This standing shaft carries one hub-motor wheel of an outdoor robot, and 120 are needed a year. Positions run along the axis from the tyre's outer face, negative toward the robot. Bearings of 17 mm bore at -9 to +1 and 25 mm bore at -66 to -54 carry the hub; a 0.5 mm shim lies outboard of the larger, with 0.1 mm end play. Thrust acts both ways. The motor's carrier, 20 mm bore with a 6 mm keyway, sits at -37 to -18. A lip seal for 24 mm runs at -74 to -67. The brake's housing, of 22 mm bore, is centred on the shaft from -88 to -84. A clamp of 22 mm bore grips from -88 to -131; its cap, 24.5 mm long and centred at -113, presses 9 mm below the axis. A 7 mm cable enters at the inboard end through a rubber bush, 12 mm long and made for a 10 mm bore; its sheath ends at -53, and its cores must reach the space behind the carrier. A rail strike puts 2.6 kN on the tyre at -30; the motor's peak is 24 N m. Rain and splashed water reach the inboard end.

The clamp's face decides the strength. There 2,600 N acts on a 58 mm lever, and a 22 mm shaft with a 10 mm bore has 1,001 mm³, which gives 151 MPa. Stainless steel 303 yields at about 240 MPa, resists rust in the wet and turns well.

The 10 mm bore passes the cable and stops at -42; a side window lets the cable's cores out behind the carrier. The bush, pressed into the bore's inboard end, keeps water out of the motor. The shaft grows to a 30 mm collar round the window. The collar stops the carrier and takes outward thrust through the shim; the step behind the small bearing takes inward thrust. Bearing seats are 0.015 mm under size, so the standing rings slide.

A flat 28 mm long receives the cap, and locks the shaft against turning and pulling out. It begins 11 mm inside the clamp, away from the greatest bending. A cone leads the seal onto its track. A key seat and a circlip groove hold the carrier, and an M6 thread in the outer end takes a guide rod, which keeps the stator off the magnets during assembly.

CAD program (CadQuery, mm):

```python
"""Wheel shaft. A 20 mm rail at full speed strikes the tyre with 2.6 kN, which is 150 MPa at the clamp's face.

The wheel's inward thrust goes to the shoulder behind the outer bearing, and its outward thrust through the shim to the collar."""

import math
import cadquery as cq

PITCH = {3: 0.5, 4: 0.7, 5: 0.8, 6: 1, 10: 1.5}
DRILL_POINT = 118
LEAD = 0.5  # lead-in chamfers
OUTER_BEARING, INNER_BEARING = dict(bore=17, width=10, z=-9), dict(bore=25, width=12, z=-66)  # 6003, 6005
JOURNAL_PLAY = 0.015  # g6: the standing inner rings slide
SHIM_T = 0.5
END_PLAY = 0.1
SEAL_BORE = 24
SEAL_TOP = -67
SEAL_CONE = (-84, -81)
MOUNT_FACE, CLAMP_L, CLAMP_D, CLAMP_PLAY = -88, 43, 22, 0.03
SHAFT_FLAT, FLAT_SPAN, FLAT_R = 9, (-127, -99), 0.06 * 25.4  # the flat lies deep in the clamp, away from the greatest moment
GUIDE_ROD_TAP = (6, 10)  # a rod screwed in here leads the stator through the bearing, clear of the magnets
COLLAR_D, SEAT_D, CARRIER_BACK, CARRIER_FACE = 30, 20, -37, -18
CLIP_D, CLIP_W, CLIP_T = 19, 1.5, 1.2  # DIN 471 for a shaft of 20, which asks for a groove at least 1.3 wide; this one is 1.5
KEY_W = 6
KEY_L = 16
KEY_SINK = 3.5
CABLE_BORE, CABLE_BORE_END, CABLE_WINDOW = 10, -42, (-51, -38)


def tapped(part, size, depth):
    """Blind threads, over a tap drill that goes three pitches deeper."""
    part = part.faces(">Z").workplane(origin=(0, 0, 0)).hole(size, depth)
    return part.faces(">Z").workplane(origin=(0, 0, 0)).hole(size - PITCH[size], depth + 3 * PITCH[size])


BEARING_TOP = OUTER_BEARING["z"] + OUTER_BEARING["width"]
OUTER_JOURNAL, INNER_JOURNAL = (bearing["bore"] - JOURNAL_PLAY for bearing in (OUTER_BEARING, INNER_BEARING))
SHAFT_END, COLLAR_BACK = MOUNT_FACE - CLAMP_L, INNER_BEARING["z"] + INNER_BEARING["width"] + SHIM_T + END_PLAY
KEY_Z, CLIP_GROOVE = (CARRIER_BACK + CARRIER_FACE) / 2, CARRIER_FACE + CLIP_T + 0.1 - CLIP_W
STUB_D, CARRIER_SEAT_D = CLAMP_D - CLAMP_PLAY, SEAT_D - 0.02
SHAFT_FRONT = [(OUTER_JOURNAL / 2 - LEAD, BEARING_TOP), (OUTER_JOURNAL / 2, BEARING_TOP - LEAD), (OUTER_JOURNAL / 2, OUTER_BEARING["z"]),
               (CARRIER_SEAT_D / 2 - LEAD, OUTER_BEARING["z"]), (CARRIER_SEAT_D / 2, OUTER_BEARING["z"] - LEAD),
               (CARRIER_SEAT_D / 2, CARRIER_BACK), (COLLAR_D / 2, CARRIER_BACK)]
SHAFT_BACK = [(STUB_D / 2 - 2 * LEAD, SHAFT_END), (STUB_D / 2, SHAFT_END + 2 * LEAD), (STUB_D / 2, SEAL_CONE[0]), (SEAL_BORE / 2, SEAL_CONE[1]),
              (SEAL_BORE / 2, SEAL_TOP), (INNER_JOURNAL / 2, INNER_BEARING["z"]), (INNER_JOURNAL / 2, COLLAR_BACK), (COLLAR_D / 2, COLLAR_BACK)]
SHAFT_INSIDE = [(CABLE_BORE / 2, SHAFT_END), (CABLE_BORE / 2, CABLE_BORE_END),
                (0, CABLE_BORE_END + CABLE_BORE / 2 / math.tan(math.radians(DRILL_POINT / 2)))]
UNDERSIDE = "XZ"  # of a wheel's pieces: x stays x, y is the wheel's z, and it looks down

flat = (
    cq.Workplane("XY")
    .box(2 * CLAMP_D, CLAMP_D - SHAFT_FLAT, FLAT_SPAN[1] - FLAT_SPAN[0], centered=(True, False, False))
    .translate((0, -CLAMP_D, FLAT_SPAN[0]))
    .edges("|X and >Y")
    .fillet(FLAT_R)
)
clip_groove = cq.Workplane("XY", origin=(0, 0, CLIP_GROOVE)).circle(COLLAR_D / 2).circle(CLIP_D / 2).extrude(CLIP_W)
keyway = (
    cq.Workplane(UNDERSIDE)
    .workplane(offset=SEAT_D / 2 - KEY_SINK)
    .center(0, KEY_Z)
    .slot2D(KEY_L, KEY_W, 90)
    .extrude(2 * KEY_SINK)
)
cable_window = (
    cq.Workplane(UNDERSIDE)
    .center(0, sum(CABLE_WINDOW) / 2)
    .slot2D(CABLE_WINDOW[1] - CABLE_WINDOW[0], CABLE_BORE + LEAD, 90)
    .extrude(-COLLAR_D)
)

shaft = (
    cq.Workplane("XZ")
    .polyline([(0, BEARING_TOP), *SHAFT_FRONT, *reversed(SHAFT_BACK), *SHAFT_INSIDE])
    .close()
    .revolve(360, (0, 0, 0), (0, 1, 0))
    .cut(clip_groove)
    .cut(flat)
    .cut(keyway)
    .cut(cable_window)
)
result = tapped(shaft, *GUIDE_ROD_TAP)
```
